- Keeps two folding propeller blades down on their hub, on a drone rotor that turns at up to 6,000 rpm.
- Datum: rotor axis, on the hub's flat top.
- Hub: two blade studs, 10 mm across, at 22 mm either side of the axis, each with an M4 thread. Two M3 screws to the motor pass at 7 mm either side, on the same line. A 6 mm bore runs down the axis.
- Round each stud, level with its top, lies a soft friction washer, 14 mm across, which must be pressed evenly.
- Load: each blade lifts with 34 N, about 175 mm outside its stud, and tips its eye upward. It also pulls its stud outward with 1,260 N.
- Above the plate there is only air.
- Spray mist, sun. 1,920 a year.

This is a flat strap with five holes, so it is laser cut from 7075-T6 sheet, deburred and anodised.

It is 15 mm wide and has round ends about the stud axes, which just covers the 14 mm washers and presses them all round. Overall it is 59 mm long. The middle widens to 18 mm round the 6 mm hole.

The blades try to tip their eyes up against it, so it is 3 mm thick. It also ties the tops of the two studs together, as far as friction under the screws allows. Even if it took half of the 1,260 N, the section beside a stud's screw hole would see 630 / (10.5 × 3) = 20 MPa.

Holes are 4.5 mm for the M4 screws and 3.4 mm for the M3, so the plate never fights the hub for position.

The model, in CadQuery:

```python
"""Hub plate."""

import cadquery as cq

CORNER = 4.5
CLEAR = {3: 3.4, 4: 4.5}  # clearance holes
PILOT_D = 6
PIVOT_R = 22
HUB_SCREW = 7
HUB_PLATE_T = 3
HUB_PLATE_W = 15
HUB_PLATE_D = 18


def hub_blank(end_d, middle_d, thickness):
    r = middle_d / 2
    return (
        cq.Workplane("XY")
        .slot2D(2 * PIVOT_R + end_d, end_d)
        .extrude(thickness)
        .union(cq.Workplane("XY").circle(r).extrude(thickness))
        .edges("|Z")
        .edges(cq.selectors.BoxSelector((-r, -r, 0), (r, r, thickness)))
        .fillet(2 * CORNER)
    )


result = (
    hub_blank(HUB_PLATE_W, HUB_PLATE_D, HUB_PLATE_T)
    .faces(">Z")
    .workplane(origin=(0, 0, HUB_PLATE_T))
    .tag("top")
    .hole(PILOT_D)
    .workplaneFromTagged("top")
    .pushPoints([(-HUB_SCREW, 0), (HUB_SCREW, 0)])
    .hole(CLEAR[3])
    .workplaneFromTagged("top")
    .pushPoints([(-PIVOT_R, 0), (PIVOT_R, 0)])
    .hole(CLEAR[4])
)
```
